The top of a drone's gimbal locks into a socket by a hand-turned ring. Design the gimbal's half; 60 a year.

Datum: joint face, z down.

- Socket: 38 mm bore, free for 8 mm above the face; 3.1 mm locating hole at radius 23.
- Ring: slides on from below, with a 52 mm O-ring in its lip. Its 52.4 mm lip pulls up at z 3; above that it has 60.6 mm of room. Its M60x1.5 thread, 58.4 mm inside, starts 10.5 mm above the face and must pass over our part.
- Motor housing: meets us at z 17; 52 mm outside, 43 mm bore, four M2.5 threads on a 47.4 mm circle.
- Slip ring: 12.5 mm capsule, rising 13 mm into our part from z 18.2; M2 screws at ±10 mm.
- Connector: 31.9 mm disc with a 3 mm key opposite the locating hole, z -8 to -4.

Load: 750 N down in a hard landing. Outdoors, often swapped.

Everything here is round and shares one axis, so I turn it from 6061-T6 from both ends, then notch and drill it. Frequent swapping rubs the fits, hence the anodising.

A pilot 37.94 mm across and 8 mm long centres the joint. The 57 mm flange, 3 mm thick, fits inside the ring and gives its lip a shoulder. A reamed hole at radius 23 holds an 18 mm pin, 6 mm deep. It stands 12 mm proud, more than the ring's 10.5 mm, so the gimbal is aligned before the thread can catch.

The 52 mm neck ends in a lead-in of 20° over 1.5 mm, which keeps the O-ring whole. Four counterbored holes take long M2.5 screws to the housing, about 190 N each.

A 30 mm bore leaves room for capsule and leads. Its 3.2 mm floor carries the slip ring, with two 7 mm holes for wires.

CAD program (OpenSCAD, mm):

```openscad
// Release spigot.

$fn = 96;
eps = 0.01;

FLANGE_T = 3;
KEY_D = 3;
NOTCH_W = 3.1;
PIN_PRESS = 0.01;
RAMP_L = 1.5;  // ISO 3601-2 lead-in for the O-rings, which go on with silicone grease; tumbling rounds its edges
RAMP_ANGLE = 20;
RAMP_H = RAMP_L * tan(RAMP_ANGLE);
DRIVE_D = 52;
CAVITY_D = 43;
DRIVE_R = DRIVE_D / 2;
COVER_SCREWS = circle_of(47.4, 4, 45);
COVER_PILOT = 1.2;
SHAFT_BORE = 7;
SLIP_D = 12.5;
SLIP_SCREWS = [[0, 10], [0, -10]];
SLIP_LEADS = [[10.8, 0], [-10.8, 0]];
RELEASE_NECK = 17;
RELEASE_BORE = 38;
RELEASE_PILOT = 8;
RELEASE_KEY = [23, 0];
RELEASE_FLOOR = 15;
RELEASE_PIN_L = 18;
RELEASE_PIN_OUT = 12;  // the pin enters before the ring's thread can catch
RELEASE_SPIGOT_PROFILE = [
    [16, -RELEASE_PILOT],
    [RELEASE_BORE / 2 - 0.8, -RELEASE_PILOT],
    [RELEASE_BORE / 2 - 0.03, 0.8 - RELEASE_PILOT],
    [RELEASE_BORE / 2 - 0.03, 0],
    [28.5, 0],
    [28.5, FLANGE_T],
    [DRIVE_R, FLANGE_T],
    [DRIVE_R, RELEASE_NECK - RAMP_L],
    [DRIVE_R - RAMP_H, RELEASE_NECK],
    [CAVITY_D / 2 - 0.03, RELEASE_NECK],
    [CAVITY_D / 2 - 0.03, RELEASE_NECK + COVER_PILOT - 0.3],
    [CAVITY_D / 2 - 0.33, RELEASE_NECK + COVER_PILOT],
    [SLIP_D / 2 + 0.1, RELEASE_NECK + COVER_PILOT],
    [SLIP_D / 2 + 0.1, RELEASE_FLOOR],
    [15, RELEASE_FLOOR],
    [15, -4],
    [16, -4]
];

function polar(r, angle) = [r * cos(angle), r * sin(angle)];

function circle_of(d, count, start = 0) =
    [for (k = [0 : count - 1]) polar(d / 2, start + 360 * k / count)];

// Drill size below a reamed hole
function pilot(d) = round(20 * (d - 0.2)) / 20;

// Holes of diameter d from z0 to z1
module drill(points, d, z0, z1) {
    for (p = points)
        translate([p[0], p[1], z0])
            cylinder(d = d, h = z1 - z0);
}

// Blind reamed holes, up from z = 0, with their pilot below them
module ream(points, d, depth) {
    drill(points, d, -eps, depth);
    drill(points, pilot(d), -eps, depth + 1.5);
}

difference() {
    rotate_extrude($fn = 192)
        polygon(RELEASE_SPIGOT_PROFILE);

    // clocks the plug
    translate([-RELEASE_BORE / 2 - 4, -NOTCH_W / 2, -RELEASE_PILOT - eps])
        cube([8, NOTCH_W, RELEASE_PILOT - 4 + eps]);

    // cover screws, counterbored from below
    drill(COVER_SCREWS, 4.8, -eps, 2.6);
    drill(COVER_SCREWS, 2.7, -eps, RELEASE_NECK + eps);

    // key pin
    ream([RELEASE_KEY], KEY_D - PIN_PRESS, RELEASE_PIN_L - RELEASE_PIN_OUT);

    // slip ring screws and leads
    drill(SLIP_SCREWS, 2, RELEASE_FLOOR - eps, RELEASE_NECK + COVER_PILOT + eps);
    drill(SLIP_LEADS, SHAFT_BORE, RELEASE_FLOOR - eps, RELEASE_NECK + COVER_PILOT + eps);
}
```
